The lower end of a hollow robot slide needs an end piece through which a smaller slide runs. It also holds two belt-tensioning screws. Datum: the outer slide's end face, its front (y = 0) and centre line (x = 0).

- Outer slide: 80 mm wide, 76 mm deep, with M4 threads at x = 0, y = 3.5 and at x = ±33.5, y = 71.
- Inner slide: x = ±27.5, y = 31 to 69, with a 15 mm wide rail standing forward to y = 18.5. Two M4 button heads on its front, at x = ±20, stand forward to y = 28.8 and enter the end piece when the slide is drawn in. Nothing may touch slide, rail or heads.
- Lift belt's clamp, beside the slide: M5 tension screw at x = 41, y = -6, drawing the clamp towards this end with up to 620 N.
- Inner belt's idler: M4 tension screw at x = 27.5, y = 7, which tensions that belt to 120 N.

Both screws are turned from below. Yearly quantity: 300.

A flat 5 mm frame does this, milled from 6061 plate in two set-ups. Its outline follows the slide's 80 x 76 mm section, so it bears on the walls all round.

The window is 58 mm wide and leaves 1.5 mm beside and behind the inner slide and 4 mm in front, where its screw heads pass with 1.8 mm to spare. A 20 mm wide notch goes on forward for the rail, with 2.5 mm round it. Corner radii of 4.5 mm suit an ordinary cutter.

The lift belt's screw lies outside the slide, so the frame grows an ear there, 16 mm wide. With 620 N acting 6 mm beyond the slide's front, the ear sees 620 x 6 / (16 x 5² / 6) = 56 MPa, safe for 6061-T6. The M4 tension screw passes through the solid front part beside the notch. Three more M4 holes fix the frame, and two lower edges, at x = -40 and at the ear's outer side, are bevelled by 2.5 mm.

The part in CadQuery (millimetres):

```python
"""End frame."""

import cadquery as cq

CLEAR = {3: 3.4, 4: 4.5, 5: 5.5, 6: 6.6, 8: 9, 10: 11, 12: 13.5}
RAIL_W = 15
RAIL_H = 12.5
BLOCK_H = 24
RAIL_PAD = 7
SLIDE_T = 12
TILT_Y = BLOCK_H + SLIDE_T
MIDDLE_Y = TILT_Y + SLIDE_T + BLOCK_H
MIDDLE_W = 80
MIDDLE_D = 76
MIDDLE_R = 4
CAP_T = 5
FRONT_WALL = 3
Y_BELT_Y = -5
DOUBLING_X = 27.5
CARRIER_T = 8
FRAME_BEVEL = 2.5
INNER_Y = MIDDLE_Y + RAIL_PAD + BLOCK_H
INNER_W = 55
INNER_D = 38


def pair(span, middle=0):
    return middle - span / 2, middle + span / 2


CAP_SPOTS = [(0, RAIL_PAD / 2), *[(x, MIDDLE_D - 5) for x in pair(67)]]
JACK_SPOT = (MIDDLE_W / 2 + 1, Y_BELT_Y - 1)
SLIDE_JACK = (DOUBLING_X, FRONT_WALL + CARRIER_T / 2)


def outline(corners, r):
    """A sketch of straight sides, its corners rounded by r."""
    return cq.Sketch().polygon([*corners, corners[0]]).vertices().fillet(r)


def end_plate_outline(left):
    """The outer slide's section, from x = left, with an ear for the lift belt's tension screw."""
    half, (x, y) = MIDDLE_W / 2, JACK_SPOT
    return outline([(left, 0), (x - 8, 0), (x - 8, y - 8), (x + 8, y - 8), (x + 8, 10), (half, 20), (half, MIDDLE_D), (left, MIDDLE_D)], MIDDLE_R)


def make_end_frame():
    front = INNER_Y - MIDDLE_Y
    part = cq.Workplane("XY").placeSketch(end_plate_outline(-MIDDLE_W / 2)).extrude(-CAP_T)

    left, right = pair(INNER_W + 3)
    rail_left, rail_right = pair(RAIL_W + 5)
    low, high = front - 4, front + INNER_D + 1.5
    rail_low = front - RAIL_H - 2.5
    window = outline(
        [
            (left, low),
            (rail_left, low),
            (rail_left, rail_low),
            (rail_right, rail_low),
            (rail_right, low),
            (right, low),
            (right, high),
            (left, high),
        ],
        4.5,
    )
    part = part.cut(cq.Workplane("XY").placeSketch(window).extrude(-CAP_T))

    for edge, s in ((JACK_SPOT[0] + 8, 1), (-MIDDLE_W / 2, -1)):
        bevel = (
            cq.Workplane("XZ")
            .polyline([(edge, -CAP_T), (edge, FRAME_BEVEL - CAP_T), (edge - s * FRAME_BEVEL, -CAP_T)])
            .close()
            .extrude(MIDDLE_D, both=True)
        )
        part = part.cut(bevel)

    return (
        part
        .pushPoints([*CAP_SPOTS, SLIDE_JACK]).hole(CLEAR[4])
        .pushPoints([JACK_SPOT]).hole(CLEAR[5])
    )


result = make_end_frame()
```
